A quadcopter frame needs its upper plate, 27 mm above a lower one. The battery rides on it.

Measured in mm from the frame centre, nose toward -y:
- Arms on the four diagonals: M3 screws from above at 47.5, 59 and 98.
- M3 posts at (±19, -89), (±19, 109) and (±10, 127).
- Two upright camera plates, 2 mm thick, at x = ±12, each with 6.5 mm tabs centred at y = -86 and -72.5.
- A hex key must reach screws on the lower plate at (±13, ±51.5).
- The 2 kg battery is held by one 20 mm strap across the frame at y = 0, passing down about 32 mm each side of the centre.

At full thrust each arm pushes with 162 N in the plate's plane at its 98 mm screw. Outdoor use, 2,000 a year, and cost counts for more than the last few grams.

With the load in its plane, the plate can be routed from 2 mm phenolic laminate, which is much cheaper than carbon. Each ear is 24 mm wide with a 3.2 mm hole, so the push gives 162 / (20.8 × 2) = 3.9 MPa on average.

The nose is forked. The rear camera tabs sit in closed slots 2.2 mm wide; the front ones sit in slots that run out at the front edge, because the tabs reach to y = -89.25 and the plate's edge on their inner side lies at -88.

Strap slots of 3.5 x 23 mm at x = ±32 pass the 20 mm strap. Four 4.5 mm holes let the key through to the screws below. Windows lighten the middle and the tail. Inside corners have a radius of at least 1 mm for the cutter.

The part in CadQuery (millimetres):

```python
"""Top plate."""

import math
import cadquery as cq

ARM_ANGLES = (45, 135, 225, 315)
PLATE_T = 2
INNER_R, MIDDLE_R, OUTER_R = 47.5, 59, 98  # screw stations along each arm
NOSE_POST, TAIL_POST, END_POST = (19, -89), (19, 109), (10, 127)
M3_CLEAR = 3.2
LEAD_IN = 0.5
WAIST, SHOULDER_Y, NOSE_HALF, TAIL_HALF = 48, 65, 25.5, 24.5
EAR_R, EAR_HALF, EAR_STEP_R, EAR_ROOT_HALF = 105.5, 12, 75.5, 14.5
CORNER = 1  # default inside radius of a routed opening
TAIL = [(TAIL_HALF, SHOULDER_Y, 5), (TAIL_HALF, 106, 10), (17, 134, 1), (14.5, 134, 1), (12.5, 131, 2)]
TOP_NOSE = [(10.5, -55, CORNER), (10.5, -65, CORNER), (3.5, -65, 2), (3.5, -86, 1.5), (7, -88, 2)]
PRONG_TIP = [(22.5, -95, 1.5), (NOSE_HALF, -92, 1.5), (NOSE_HALF, -SHOULDER_Y, 5)]
TOP_PRONG_BEVEL = ((-92, 1), (16, -95, 1.5))
CENTRE_WINDOW = [(0, 10, CORNER), (9.5, 18.5, 1.5), (9.5, 25.5, CORNER), (-9.5, 25.5, CORNER), (-9.5, 18.5, 1.5)]
SIDE_WINDOW = [(10, -8, 1.5), (15, -11.5, 3), (20, -8, 1.5), (20, 8, 1.5), (15, 11.5, 3), (10, 8, 1.5)]
TOP_TAIL_WINDOW = [(10, 101, 1.5), (12, 114.5, CORNER)]
STRAP_SLOT = (32, 0, 3.5, 23)  # x, y, width, length; takes a 20 mm battery strap
TAIL_SLOT = (12.5, 77, 10, 26, 1.5)
TIE_HOLE, TIE_AT, FLANK_AT, NOSE_TIE_AT = 2.8, (43.5, 15), (66, 7.5), (15.5, -60)
GEAR_SCREW_X, ARCH_Y, KEY_HOLE = 13, 51.5, 4.5
CHEEK_X = 12
CAMERA_Y = -82
TAB_L = 6.5
TAB_PLAY = 0.2
TAB_SLOT_W = PLATE_T + TAB_PLAY
TAB_SLOT_RUN = TAB_L + TAB_PLAY - math.sqrt(TAB_SLOT_W ** 2 - PLATE_T ** 2)  # the slot's round ends locate the tab's corners
TOP_TABS = (9.5, -4)


def outline(corners):
    """A closed wire through corners (x, y, radius), each rounded by its radius."""
    points = [cq.Vector(x, y) for x, y, _ in corners]
    wire = cq.Workplane("XY")
    for k, (_, _, radius) in enumerate(corners):
        here = points[k]
        back, on = (points[k - 1] - here).normalized(), (points[(k + 1) % len(points)] - here).normalized()
        half = back.getAngle(on) / 2
        run = radius / math.tan(half)
        start = here + back * run
        crest = here + (back + on).normalized() * (radius / math.sin(half) - radius)
        wire = wire.lineTo(start.x, start.y) if k else wire.moveTo(start.x, start.y)
        wire = wire.threePointArc(crest, here + on * run)
    return wire.close()


def flipped(corners, sx=-1, sy=1):
    return [(sx * x, sy * y, r) for x, y, r in corners]


def symmetric(half):
    return half + flipped(half)[::-1]


def slot(x, y, width, length, radius=CORNER):
    return [(x + a * width / 2, y + b * length / 2, radius) for a, b in ((-1, -1), (1, -1), (1, 1), (-1, 1))]


def pair(x, y):
    return [(-x, y), (x, y)]


def square(x, y, centre=0):
    return pair(x, centre - y) + pair(x, centre + y)


def on_arm(along, across=0, angle=45):
    a = math.radians(angle)
    return along * math.cos(a) - across * math.sin(a), along * math.sin(a) + across * math.cos(a)


def stations(*radii):
    return [on_arm(r, 0, a) for r in radii for a in ARM_ANGLES]


POSTS = pair(*NOSE_POST) + pair(*TAIL_POST) + pair(*END_POST)
PLATE_SCREWS = stations(INNER_R, MIDDLE_R) + POSTS
EAR_SCREWS = stations(OUTER_R)
GEAR_SCREWS = square(GEAR_SCREW_X, ARCH_Y)
TIE_HOLES = square(*TIE_AT) + [on_arm(FLANK_AT[0], s * FLANK_AT[1], a) for a in ARM_ANGLES for s in (-1, 1)]
TOP_HOLES = {M3_CLEAR: PLATE_SCREWS + EAR_SCREWS, TIE_HOLE: TIE_HOLES + pair(*NOSE_TIE_AT), KEY_HOLE: GEAR_SCREWS}


def plate_outline(nose):
    """Both main plates share the waist, the four ears and the tail."""
    diagonal = math.sqrt(2)
    ear = [(WAIST, WAIST - EAR_ROOT_HALF * diagonal, 4), (*on_arm(EAR_STEP_R, -EAR_ROOT_HALF), 2), (*on_arm(EAR_STEP_R + 2.5, -EAR_HALF), 2),
           (*on_arm(EAR_R, -EAR_HALF), 2), (*on_arm(EAR_R, EAR_HALF), 2), (SHOULDER_Y - EAR_HALF * diagonal, SHOULDER_Y, 6)]
    return outline(symmetric(nose + flipped(ear, 1, -1)[::-1] + ear + TAIL))


def tab_slots(centres):
    return [place for c in centres for place in pair(CHEEK_X, CAMERA_Y + c)]


inner, outer = CHEEK_X - TAB_SLOT_W / 2, CHEEK_X + TAB_SLOT_W / 2
end = CAMERA_Y + TOP_TABS[1] + (TAB_SLOT_RUN + TAB_SLOT_W) / 2
open_slot = [(inner, TOP_NOSE[-1][1], LEAD_IN), (inner, end, CORNER), (outer, end, CORNER), (outer, *TOP_PRONG_BEVEL[0]), TOP_PRONG_BEVEL[1]]

plate = plate_outline(TOP_NOSE + open_slot + PRONG_TIP).extrude(PLATE_T)
windows = [CENTRE_WINDOW, flipped(CENTRE_WINDOW, 1, -1), symmetric(TOP_TAIL_WINDOW)]
for corners in (SIDE_WINDOW, slot(*STRAP_SLOT), slot(*TAIL_SLOT)):
    windows += [corners, flipped(corners)]
for corners in windows:
    plate = plate.cut(outline(corners).extrude(PLATE_T))
plate = plate.cut(
    cq.Workplane("XY")
    .pushPoints(tab_slots(TOP_TABS[:1]))
    .slot2D(TAB_SLOT_RUN + TAB_SLOT_W, TAB_SLOT_W, 90)
    .extrude(PLATE_T)
)
for d, places in TOP_HOLES.items():
    plate = plate.cut(cq.Workplane("XY").pushPoints(places).circle(d / 2).extrude(PLATE_T))

result = plate
```
